This is the middle ring of a welded high-vacuum housing. It joins a bolt flange below to a shoulder above, and it must also press down a stack of spacer rings inside.

Heights are from its lower end. The flange takes it in a socket of 196.08 mm diameter, 3 mm deep, and has a bore of 190 mm. The shoulder sits on it at 96.5 mm, 196 mm outside, with a spigot 189.92 mm in diameter and 1 mm long, bored to 184 mm. The spacers are 189.8 mm outside and end at 92.5 mm; their top face runs from 184 to 187.2 mm diameter and pushes up with 40 kN. A rotor 182 mm in diameter turns inside.

Outside is air at 1 bar. The housing is baked to 100 °C. All seams are welded from inside, and the bore is finished afterwards. One per pump, 300 pumps a year.

The housing must weld cleanly and give off little gas, so it is 304L, whose low carbon keeps the seams sound. The ring is turned, 190 mm inside and 196 mm outside.

Away from its ends, that 3 mm wall has easy work. Air pressure gives 0.1 x 98 / 3 = 3.3 MPa, and the spacers' push pulls it with 40,000 / 1,819 = 22 MPa.

The stack needs something to push against. I leave a nose inside, 3 mm thick, from 92.5 to 95.5 mm, bored to 184 mm. It covers the spacers' whole top face and clears the rotor by 1 mm. The push is 67 N per mm of circumference, about 2.2 mm from the wall. This bends the nose to 98 MPa, against about 170 MPa for 304L at yield, even without help from the shoulder's spigot behind it.

The last millimetre above the nose stays open as the seat for that spigot. A 0.5 mm chamfer at the foot leads into the flange.

The model, in build123d:

```python
"""Barrel."""

from build123d import *

EDGE = 0.5
LEG_H = 70
BODY_H = 138
BASE_T = 38
Z_BODY = LEG_H + BASE_T
FLANGE_GAP = 0.5  # the housing's screws clamp the spacer stack, so its flange stays clear of the body
Z_FLANGE = Z_BODY + BODY_H + FLANGE_GAP
FLANGE_T = 17
BARREL_SUNK = 3
BARREL_D = 196
BARREL_BORE = 190
Z_BARREL = Z_FLANGE + FLANGE_T - BARREL_SUNK
Z_SHOULDER = 357
NOSE_H = 4
NOSE_STEP = 1
SPACER_BORE = 184


def half_section(*corners):
    """A sketch to revolve, from (diameter, height) corners."""
    with BuildSketch(Plane.XZ) as sketch:
        with BuildLine():
            Polyline([(d / 2, z) for d, z in corners], close=True)
        make_face()
    return sketch.sketch


def ring(bore, d, z, height, mode=Mode.ADD):
    revolve(half_section((bore, z), (d, z), (d, z + height), (bore, z + height)), Axis.Z, mode=mode)


def rims(piece, *circles):
    """The round edges at these (diameter, height)."""
    return [edge for edge in piece.edges().filter_by(GeomType.CIRCLE) for d, z in circles
            if abs(edge.radius - d / 2) < 0.005 and (edge.arc_center - Vector(0, 0, z)).length < 0.005]


top = Z_SHOULDER - Z_BARREL
with BuildPart() as barrel:
    ring(BARREL_BORE, BARREL_D, 0, top)
    ring(SPACER_BORE, BARREL_BORE, top - NOSE_H, NOSE_H - NOSE_STEP)
    chamfer(rims(barrel, (BARREL_D, 0)), EDGE)

result = barrel.part
```
